- Front of a corded handset with which a porter drives a bed mover; it carries the controls that a thumb works.
- Datum: the middle of the case, which is 60 × 130 mm with corners of R9. Four posts for 2.9 mm tapping screws stand at ±23.5 and ±58.5 mm.
- Controls, each held by a nut from behind: an emergency stop (16 mm barrel, 24 mm head), a horn button (16 mm barrel, 22 mm head) and a speed control (10 mm barrel, 22 mm knob). The 16 mm nuts measure 20 mm.
- The controls' barrels are up to 20 mm long and reach deeper than a circuit board that fills the case from −48 to −16 mm.
- An enable button passes the left wall; its nut reaches up to +7 mm.
- Knocks, drops and disinfectant.
- 120 a year.

The board rules out the lower half for barrels of this length, so all three controls sit above it. The stop goes to the top, at +45 mm, apart from the others, where it is found without looking. Horn and speed control share a row at +18 mm, under the thumb. There the horn's nut, which reaches down to +8 mm, just clears the enable button's. They stand 13 mm to each side, which leaves 4 mm between their 22 mm heads.

For 120 a year I print the lid from PA12 powder and dye it. It is tough enough for drops, and a mould would cost more than years of prints.

A plain 3 mm plate is stiff enough between its four screws and lets the panel nuts clamp properly. Barrel holes are 16.2 and 10.2 mm, screw holes 3.4 mm. The outline follows the case, and the front edge is rounded to 2 mm for the hand.

Laid bare on the case's rim, which is 2.4 mm wide, the lid would let disinfectant creep through that joint and the screw holes to the circuit board. So I bed it in neutral-cure silicone, which doesn't corrode the contacts. Before the lid is screwed down, an unbroken 2 mm bead goes all along the rim, and a closed ring of it round the screw hole in each of the four posts. What squeezes out is wiped off, and the silicone gets a day to cure before the handset meets disinfectant. Whoever opens the handset later cuts the bead and lays a new one.

The part in FreeCAD (millimetres):

```python
"""Handset lid."""

import FreeCAD as App
import Part
from FreeCAD import Vector

SIDES = (-1, 1)
CLEARANCE = {3: 3.4, 4: 4.5, 5: 5.5, 6: 6.6, 8: 9, 10: 11, 12: 13}
PANEL_HOLE = {8: 8.2, 10: 10.2, 12: 12.2, 16: 16.2, 22: 22.3, 30: 30.5}  # IEC 60947-5-1 from 16 up
HANDSET = (60, 130, 26)
HANDSET_LID_T = 3
HANDSET_POSTS = [(a * 23.5, b * 58.5) for a in SIDES for b in SIDES]
HANDSET_STOP_AT, SPEED_AT, HANDSET_HORN_AT = (0, 45), (13, 18), (-13, 18)


def through(places, t, d):
    """Holes down through a plate that lies on z = 0."""
    return [Part.makeCylinder(d / 2, t + 2, Vector(x, y, -1)) for x, y in places]


HANDSET_R = 9

# its flat back is bedded in silicone on the case's rim and posts
lid = Part.makeBox(HANDSET[0], HANDSET[1], HANDSET_LID_T, Vector(-HANDSET[0] / 2, -HANDSET[1] / 2, 0))
corners = [e for e in lid.Edges if abs(e.CenterOfMass.z - HANDSET_LID_T / 2) < 0.01]
lid = lid.makeFillet(HANDSET_R, corners)
rim = [e for e in lid.Edges if e.CenterOfMass.z > HANDSET_LID_T - 0.01]
lid = lid.makeFillet(2, rim)
lid = lid.cut([*through(HANDSET_POSTS, HANDSET_LID_T, CLEARANCE[3]),
               *through([SPEED_AT], HANDSET_LID_T, PANEL_HOLE[10]),
               *through([HANDSET_STOP_AT, HANDSET_HORN_AT], HANDSET_LID_T, PANEL_HOLE[16])])

result = lid
Part.show(result)
```
